A bellows separates acid inside from driving air outside in a reciprocating pump. Datum: its seal face on the pump head, z outward.

- Sweep at least 84 mL in 13 mm; travel ±10 mm between stops, 120 cycles a minute.
- Air up to 0.5 MPa outside, less with hot liquid; acids and peroxide inside, 5 to 100 °C. No metal or rubber wetted.
- Head: M85 x 1.5 male boss, 11 mm high; 95 mm step, 2 mm high, carrying a 95 x 3.5 seal to be squeezed 20%.
- Barrel: 118 mm bore up to z 10, where a 111 mm lip clamps the bellows; 114 mm beyond.
- Valve cases inside: to z 62, within 38.1 mm of the axis.
- Shaft plate at z 91, mid stroke: recess 105.2 x 6 mm, six M4 screws on 94 mm, 22 mm shaft nose 2 mm long. Backing ring behind, in two halves: 85 mm bore, 5 mm thick.
- 1,200 a year.

PTFE meets the chemistry and bends repeatedly. At 1,200 a year it is turned from one billet, so there is no joint to leak.

**Folds:** they run from 80 to 110 mm diameter. The mean of 95 mm gives 7,088 mm², or 92 mL in 13 mm. Walls are 1.5 mm. At the inner stop each ordinary outer gap closes by just over 1 mm of its 1.4 mm. All fold corners are rounded, and the middle fold stays solid as a stiffening ring. Hot PTFE folds bear less than the full 0.5 MPa, so the air must be turned down for hot acid; the pressure allowed at 100 °C is still to be set by test.

**Head end:** a 117 mm collar, 10 mm thick, screws onto the boss. Its 2.8 mm seal recess squeezes the 3.5 mm ring by 20%. Four 5 mm holes take a hook spanner.

**Shaft end:** a 104 mm flange, 6 mm thick, stands on an 84 mm neck with 6.5 mm of room for the backing ring. Its 5 mm screw holes leave room for growth.

The inner floor lies at z 77, so 5 mm remains above the valve cases at the inner stop.

The part in CadQuery (millimetres):

```python
"""Bellows. The collar screws down on its seal, and the barrel's lip keeps it there; all corners of the folds are round."""

import cadquery as cq

BOSS_THREAD = 85
BELLOWS_D, BELLOWS_BORE = 110, 80
COLLAR_D, COLLAR_T, COLLAR_L, COLLAR_THREAD_L, COLLAR_RELIEF_D = 117, 10, 11, 10.5, 86
WET_SEAT_D = 104
WET_SEAT_H = 2.8
PIN_HOLE_D, PIN_HOLE_L, PIN_HOLES = 5, 4, 4  # for a hook spanner
FOLD_WALL, FOLD_TIP, FOLD_R, FOLDS = 1.5, 2, 2, 11  # the middle fold stays solid as a stiffening ring
OUTER_GAP, INNER_GAP, INNER_R = 1.4, 2, 0.45  # an inner gap ends in two radii and a flat as wide as its blade
FOLD_PITCH = 2 * FOLD_WALL + OUTER_GAP + INNER_GAP
ROOT_D, CREST_BORE = BELLOWS_BORE + 2 * FOLD_TIP, BELLOWS_D - 2 * FOLD_TIP
CRESTS = [COLLAR_L + INNER_GAP / 2 + k * FOLD_PITCH for k in range(FOLDS)]
INNER_GAPS = [z for k, z in enumerate(CRESTS) if k != FOLDS // 2]
OUTER_GAPS = [z + FOLD_PITCH / 2 for z in CRESTS[:-1]]
FLOOR_Z = CRESTS[-1] + INNER_GAP / 2
NECK_Z, NECK_W, BOTTOM_D, BOTTOM_T = FLOOR_Z + FOLD_WALL, 6.5, 104, 6
BELLOWS_L = NECK_Z + NECK_W + BOTTOM_T
CENTRE_D, CENTRE_L = 22.1, 2.5  # the shaft's head centres the bottom, whose rim and bolt holes have room to grow at 100 C
BOLT_CIRCLE, BOTTOM_HOLE = 94, 5
BELLOWS_OUTSIDE = [(BOTTOM_D, BELLOWS_L), (BOTTOM_D, NECK_Z + NECK_W), (ROOT_D, NECK_Z + NECK_W), (ROOT_D, NECK_Z),
                   (BELLOWS_D, NECK_Z), (BELLOWS_D, COLLAR_T), (COLLAR_D, COLLAR_T), (COLLAR_D, 0)]
BELLOWS_INSIDE = [(WET_SEAT_D, 0), (WET_SEAT_D, WET_SEAT_H), (BOSS_THREAD, WET_SEAT_H), (BOSS_THREAD, CRESTS[0]),
                  (BELLOWS_BORE, CRESTS[0]), (BELLOWS_BORE, FLOOR_Z)]

section = [(d / 2, z) for d, z in BELLOWS_OUTSIDE + BELLOWS_INSIDE] + [(0, FLOOR_Z), (0, BELLOWS_L)]
bellows = (
    cq.Workplane("XZ")
    .polyline(section)
    .close()
    .revolve(360, (0, 0, 0), (0, 1, 0))
    .edges("%CIRCLE")
    .filter(lambda e: round(2 * e.radius(), 2) == ROOT_D and e.Center().z < NECK_Z + NECK_W / 2)
    .fillet(OUTER_GAP / 2)
)

inner_gaps = (
    cq.Workplane("XY")
    .pushPoints([(0, 0, z) for z in INNER_GAPS])
    .cylinder(INNER_GAP, CREST_BORE / 2)
    .edges("%CIRCLE")
    .fillet(INNER_R)
)
outer_gaps = (
    cq.Workplane("XZ")
    .pushPoints([(BELLOWS_D / 2, z) for z in OUTER_GAPS])
    .slot2D(BELLOWS_D - ROOT_D, OUTER_GAP)
    .revolve(360, (0, 0, 0), (0, 1, 0))
)
bellows = (
    bellows.cut(inner_gaps)
    .cut(outer_gaps)
    .edges("%CIRCLE")
    .filter(lambda e: round(2 * e.radius(), 2) in (BELLOWS_BORE, BELLOWS_D) and e.Center().z > COLLAR_L)
    .fillet(FOLD_R)
)

relief = (
    cq.Workplane("XY")
    .workplane(offset=COLLAR_THREAD_L)
    .circle(COLLAR_RELIEF_D / 2)
    .extrude(COLLAR_L - COLLAR_THREAD_L)
)
bellows = bellows.cut(relief)

bellows = bellows.faces(">Z").workplane(origin=(0, 0, 0)).hole(CENTRE_D, CENTRE_L)
bellows = (
    bellows.faces(">Z")
    .workplane(origin=(0, 0, 0))
    .polarArray(BOLT_CIRCLE / 2, 30, 360, 6)
    .hole(BOTTOM_HOLE, BOTTOM_T)
)

pin_hole = (
    cq.Workplane("YZ", origin=(COLLAR_D / 2 - PIN_HOLE_L, 0, COLLAR_T / 2))
    .circle(PIN_HOLE_D / 2)
    .extrude(PIN_HOLE_L + 1)
)
for k in range(PIN_HOLES):
    bellows = bellows.cut(pin_hole.rotate((0, 0, 0), (0, 0, 1), k * 360 / PIN_HOLES))

result = bellows
```
